We need the long members of a cat cage's floor grid. Measure from the middle of the cage.

- Across the top lie 49 bars of 2.2 mm wire, 18.2 mm apart, and a 4 mm end wire at 455 mm each way.
- There are six members, at 53.5, 160.5 and 270.3 mm either side of the middle.
- The outer two are also fixed to the base's 4 mm uprights, whose centres are 274 mm from the middle. The finished grid slides in lengthwise between these.
- The inner four are carried only by the bars and end wires.

A 9 kg cat stands on the floor beside a 6 kg litter box. After the bars have shared the load, the worst bending in one inner member is about 1,800 N·mm. Urine and wet cleaning reach it. Nothing may stick out beyond 457 mm at either end. Yearly need: 180,000.

The job is to spread a cat's weight over many thin bars, so bending decides the wire. I take hard-drawn mild steel, yield 550 MPa, 4 mm thick: 1,800 / 6.28 = 287 MPa.

It stays dead straight. The grid can then be welded flat, with electrodes above and below every crossing, and the outer members can slide past the uprights and be welded to them. A bent end would foul that path.

The length is 913 mm. That puts each end 1.5 mm past the centre of the end wire, enough for a sound weld and still 0.5 mm inside its outer face, so no end stands proud.

One straight piece serves all six places. It is straightened and cut from coil, and powder-coated with the whole base after welding.

The model, in CadQuery:

```python
"""Floor rail."""

import cadquery as cq

HEAVY = 4
TRIM = 1.5  # a wire ends this far past the centre of the last one that it crosses
WIDTH = 910

d = HEAVY
length = WIDTH + 2 * TRIM

result = cq.Workplane("YZ").circle(d / 2).extrude(length / 2, both=True)
```
